In a repair stand's clamp, a swinging jaw needs a hinge on the arm that carries it; 20,000 of these blocks are made a year. Take distances along the arm's axis from a plane across it, and offsets sideways from that axis.

The arm's neck ends at 60 mm. It is about 47 mm thick, with eight grooves 2 mm deep along it and an 8 mm cross hole at 49 mm. A fixed jaw covers the neck's other half and offers two flat flanges beyond the neck, level with the axis, between 31 and 35 mm above and below it. Two M6 screws at 49 mm, 34 mm above and below, draw both pieces together.

The swinging jaw is 58 mm tall and turns on an upright M8 bolt at 77 mm, offset 22 mm. It pushes that bolt toward the fixed jaw with 1.1 kN. The arm also passes on 59 N m of torque.

The block must clamp a neck and hold two lugs in line, in a place that gets wet and greasy. One PA6-GF30 moulding, parted at its joint face, does both.

Half of it is a shell round the neck. Four keys enter the grooves and carry their part of the torque, and a 7.8 mm peg in the cross hole keeps it from sliding off.

The shell's joint face is set back 1.2 mm. The M6 screws therefore have a gap to draw, and pull the keys' sloping flanks tight. Only the lugs' toes, from 72 to 87 mm, touch the fixed jaw. The bolt at 77 mm lies over them, so its 1.1 kN goes straight into the flanges.

The lugs are 58.2 mm apart at the joint face and open slightly with the draft, so the 58 mm jaw turns freely. At the bolt they are about 5.5 mm thick, and the bearing pressure is about 13 MPa. Both 8.2 mm holes are drilled in one pass, so they line up.

The part in FreeCAD (millimetres):

```python
"""Hinge block."""

from math import cos, pi, radians, sin, sqrt, tan

import FreeCAD as App
import Part
from FreeCAD import Vector

WALL, RIB = 4, 3.5  # of the nylon mouldings
DRAFT, CORE_DRAFT = 1, 0.5
PIVOT_HOLE = 8.2
PLAY = 0.2
EAR_R = 7.5
NECK_R, NECK_L, SHELL_X = 24, 60, 31
SHELL_PEG = 8
DRAW_GAP = 1.2
SPLINES, SPLINE_W, SPLINE_H, SPLINE_FLANK = (-15.5, -8, 8, 15.5), 3.5, 2, 8
JAW_EAR_X, JAW_EAR_Z, JAW_EAR_Y, JAW_EAR_HOLE = 49, 34, 11, 6.4
JAW_PIN = (77, 22)
JAW_H = 58
JAW_W = 85
JAW_OUT = 36
HEEL, KNUCKLE_Z = 10, 35
KNUCKLE_Y = JAW_PIN[1] + HEEL


def slope(depth, angle=CORE_DRAFT):
    return depth * tan(radians(angle))


def drafted_box(x, z, length, width, height, angle=DRAFT):
    """A box that starts at x, is centred on z and narrows along y."""
    d = slope(height, angle)
    z1, z2 = z - width / 2, z + width / 2
    return Part.makeWedge(
        x, 0, z1, z1 + d, x + d, x + length, height, z2, z2 - d, x + length - d
    )


def drafted_round(centres, r, height):
    """A block with equal round corners about the (x, z) centres, that narrows along y."""
    n = len(centres)
    wires = []
    for y in (0, height):
        radius = r - slope(y, DRAFT)

        def point(i, turn):
            x, z = centres[i % n]
            a = 2 * pi * turn / n
            return Vector(x + radius * cos(a), y, z + radius * sin(a))

        edges = []
        for i in range(n):
            edges.append(Part.Arc(point(i, i), point(i, i + 0.5), point(i, i + 1)).toShape())
            edges.append(Part.LineSegment(point(i, i + 1), point(i + 1, i + 1)).toShape())
        wires.append(Part.Wire(edges))
    return Part.makeLoft(wires, True, True)


def cored(at, d, depth):
    """The core of a hole that is d across at its narrowest and widens along y."""
    return Part.makeCone(d / 2, d / 2 + slope(depth), depth, Vector(*at), Vector(0, 1, 0))


def neck(x):
    return NECK_R - slope(x - 10)


def neck_cone(length, depth=0):
    return Part.makeCone(
        neck(0) - depth, neck(length) - depth, length, Vector(0, 0, 0), Vector(1, 0, 0)
    )


def splines(depth):
    """Four keys along the neck on the side of +y; the ear screws draw their sloping flanks into its grooves."""
    top, bottom = WALL, -1.5 * WALL
    top_w, bottom_w = [SPLINE_W / 2 + slope(y, SPLINE_FLANK) for y in (top, bottom)]
    length = NECK_L + 2 - SHELL_X
    keys = []
    for z in SPLINES:
        y = sqrt(NECK_R**2 - z**2)
        wires = []
        for x in (0, length):
            d = slope(x) / cos(radians(SPLINE_FLANK))
            corners = [
                Vector(SHELL_X + x, y + top, z + top_w + d),
                Vector(SHELL_X + x, y + bottom, z + bottom_w + d),
                Vector(SHELL_X + x, y + bottom, z - bottom_w - d),
                Vector(SHELL_X + x, y + top, z - top_w - d),
            ]
            wires.append(Part.makePolygon(corners + corners[:1]))
        keys.append(Part.makeLoft(wires, True, True))
    return Part.makeCompound(keys).cut(neck_cone(2 * NECK_L, depth))


def neck_room():
    beyond = Part.makeBox(
        10, 8 * NECK_R, 8 * NECK_R, Vector(NECK_L + 0.1, -3 * NECK_R, -4 * NECK_R)
    )
    beyond.rotate(Vector(NECK_L + 0.1, NECK_R, 0), Vector(0, 0, 1), DRAFT)
    return neck_cone(NECK_L + 1).cut(beyond)


def ear_cores():
    length, width, r = 9, 3, 1
    a, b = length / 2 - r, width / 2 - r
    cores = []
    for z in (-NECK_R - 3.7, NECK_R + 3.7):
        centres = [
            (JAW_EAR_X + a, z + b),
            (JAW_EAR_X - a, z + b),
            (JAW_EAR_X - a, z - b),
            (JAW_EAR_X + a, z - b),
        ]
        cores.append(drafted_round(centres, r, JAW_EAR_Y - RIB))
    return cores


def half_shell():
    """Half of the socket that grips the arm's neck, on the side of +y, with two ears, keys for the torque and a peg against pulling off."""
    shell = drafted_box(SHELL_X, 0, NECK_L + WALL - 1 - SHELL_X, 4 * NECK_R, JAW_OUT).common(
        Part.makeCylinder(NECK_R + WALL, 2 * NECK_L, Vector(0, 0, 0), Vector(1, 0, 0))
    )
    ears = drafted_round(
        [(JAW_EAR_X, JAW_EAR_Z), (JAW_EAR_X, -JAW_EAR_Z)], EAR_R, JAW_EAR_Y
    )
    # ribs tie the ears to the web across the end of the socket
    ribs = [
        drafted_box(
            JAW_EAR_X,
            s * (KNUCKLE_Z - WALL / 2 - PLAY),
            NECK_L + 2 - JAW_EAR_X,
            WALL,
            JAW_EAR_Y,
        )
        for s in (-1, 1)
    ]
    shell = shell.multiFuse([ears] + ribs).cut(neck_room().cut(splines(SPLINE_H - PLAY)))
    peg_r, peg_l = (SHELL_PEG - PLAY) / 2, WALL + 1.5
    peg = Part.makeCone(
        peg_r, peg_r - slope(peg_l), peg_l, Vector(JAW_EAR_X, NECK_R + 1, 0), Vector(0, -1, 0)
    )
    shell = shell.fuse(peg).cut(cored((JAW_EAR_X, NECK_R, 0), SHELL_PEG / 2, 2 * WALL))
    for core in ear_cores():
        shell = shell.cut(core)
    for z in (-JAW_EAR_Z, JAW_EAR_Z):
        shell = shell.cut(cored((JAW_EAR_X, 0, z), JAW_EAR_HOLE, JAW_EAR_Y))
    return shell


machined = True

# a web across the end of the socket, and a lug on each side of the jaw
web = drafted_box(NECK_L + 0.6, 0, WALL - 0.1, 2 * KNUCKLE_Z, KNUCKLE_Y, CORE_DRAFT)
lug_w = KNUCKLE_Z - (JAW_H + PLAY) / 2
lugs = [
    drafted_box(
        NECK_L + 0.6,
        s * (KNUCKLE_Z - lug_w / 2),
        JAW_PIN[0] + HEEL - NECK_L,
        lug_w,
        KNUCKLE_Y,
        CORE_DRAFT,
    )
    for s in (-1, 1)
]
block = half_shell().fuse(web.multiFuse(lugs).removeSplitter())

# the lugs are round about the pin
corner = Part.makeBox(2 * HEEL, 2 * HEEL, 2 * JAW_W, Vector(*JAW_PIN, -JAW_W)).cut(
    Part.makeCylinder(HEEL + 0.5, 2 * JAW_W, Vector(*JAW_PIN, -JAW_W))
)
# only the lugs' toes touch the fixed jaw: the ear screws have a gap to draw
gap = Part.makeBox(
    NECK_L,
    WALL,
    2 * JAW_W,
    Vector(JAW_PIN[0] - HEEL / 2 - NECK_L, DRAW_GAP - WALL, -JAW_W),
)
block = block.cut(corner).cut(gap)

if machined:
    block = block.cut(Part.makeCylinder(PIVOT_HOLE / 2, 100, Vector(*JAW_PIN, -50)))

result = block.removeSplitter()
Part.show(result)
```
